A forward radar must look out over a vehicle's front bumper. Its bracket stands on two 30 mm frame tubes; the datum is their top faces and front ends.
- Tubes: centred 45 mm either side of the middle, with M5 threads 23 and 63 mm behind their ends.
- Radar: 134 × 44 × 25 mm, 150 g. Its back lies 88 mm ahead of the tube ends, with its middle 25 mm up. Two M5 screws, ±35 mm; the lead leaves at the centre.
- The bumper's top is only 0.5 mm below the tubes' tops.
- The nose panel's lower edge is 37 mm up, just ahead of the tube ends.
- Somebody may lean on the radar with 100 N; its aim must not shift.
- Rain and stones. 100 a year.

The bracket reaches 88 mm past its tubes, through a gap of 37 mm. A flat 2 mm plate would fit, but it would nod under a hand. Folding up both sides to 31 mm makes the section about 300 times as stiff, and still clears the nose panel by 6 mm. With 100 N on the radar's front edge, 113 mm ahead of the tubes, the stress at the tubes is then only some 10 MPa; a push on the radar's top edge bends the front wall with 57 MPa.

Nothing may hang below the base, because the bumper is 0.5 mm away, so all three walls go upward. The front wall is 47 mm high, level with the radar's top edge, and backs it over nearly its full height. It has two 5.5 mm holes and a 10 mm one for the lead.

The base holes are 6.5 mm, since folds and welds lie between the two sets of threads. The sheet is S235, laser cut, folded and powder coated.

The model, in OpenSCAD:

```openscad
// Radar bracket, in the vehicle's frame: +x to the tail, +y to the right, z up.
//
// The tubes' front ends lie at x = -668, their top faces at z = 378.

$fn = 96;

SIDES = [-1, 1];  // left, right
M5_CLEAR = 5.5;
M5_WIDE = 6.5;  // where bends or welds lie between the screws
SKIN = 2;
NOSE_BOTTOM = 415;
TUBE = 30;
HALF = TUBE / 2;
HORN_Y = 45;
NOSE_TUBE_Z = 363;
RADAR_X = -756;
RADAR_Z = 403;
RADAR = [25, 134, 44];
RADAR_FEET_X = [-645, -605];
RADAR_SCREW_Y = 35;

base = NOSE_TUBE_Z + HALF;
top = RADAR_Z + RADAR[2] / 2;
wall = NOSE_BOTTOM - 6;
half = HORN_Y + 18;
rear = RADAR_FEET_X[1] + 14;
notch = 6;  // relief between the front and side bends
corner = 5;
eps = 0.01;

module holes(d, points, start, end) {
    for (p = points)
        translate([p[0], p[1], start - eps])
            cylinder(d = d, h = end - start + 2 * eps);
}

// Rectangle from the origin, with its corner there rounded.
module rounded(length, height, r) {
    hull() {
        translate([r, r]) circle(r);
        translate([r, 0]) square([length - r, height]);
        translate([0, r]) square([length, height - r]);
    }
}

// Section of a sheet bent up at the origin, to an inner radius of one thickness.
module bent(length, height) {
    difference() {
        rounded(length, height, 2 * SKIN);
        translate([SKIN, SKIN]) rounded(length, height, SKIN);
    }
}

// What a fillet takes off an upper right corner at the origin.
module corner_waste(r) {
    difference() {
        translate([-r, -r]) square(r + eps);
        translate([-r, -r]) circle(r);
    }
}

// Floor with both side walls
module channel() {
    difference() {
        translate([RADAR_X + notch, 0, 0])
            rotate([90, 0, 90])
                linear_extrude(rear - RADAR_X - notch)
                    for (side = SIDES)
                        scale([side, 1])
                            translate([-half, base])
                                bent(half + 1, wall - base);
        translate([RADAR_X + notch, 0, wall])
            rotate([90, 0, 0])
                linear_extrude(2 * half + 2, center = true)
                    mirror([1, 0]) corner_waste(corner);
    }
}

// Radar's plate, with a tongue that runs into the floor
module front() {
    difference() {
        translate([RADAR_X, 0, base])
            rotate([90, 0, 0])
                linear_extrude(2 * (half - notch), center = true)
                    bent(notch + 10, top - base);
        translate([RADAR_X - eps, 0, 0])
            rotate([90, 0, 90])
                linear_extrude(SKIN + 2 * eps)
                    for (side = SIDES)
                        scale([side, 1])
                            translate([half - notch, top])
                                corner_waste(corner);
    }
}

difference() {
    union() {
        channel();
        front();
    }
    holes(M5_WIDE, [for (x = RADAR_FEET_X, side = SIDES) [x, side * HORN_Y]], base, base + SKIN);
    rotate([90, 0, 90]) {
        holes(M5_CLEAR, [for (side = SIDES) [side * RADAR_SCREW_Y, RADAR_Z]], RADAR_X, RADAR_X + SKIN);
        holes(10, [[0, RADAR_Z]], RADAR_X, RADAR_X + SKIN);
    }
}
```
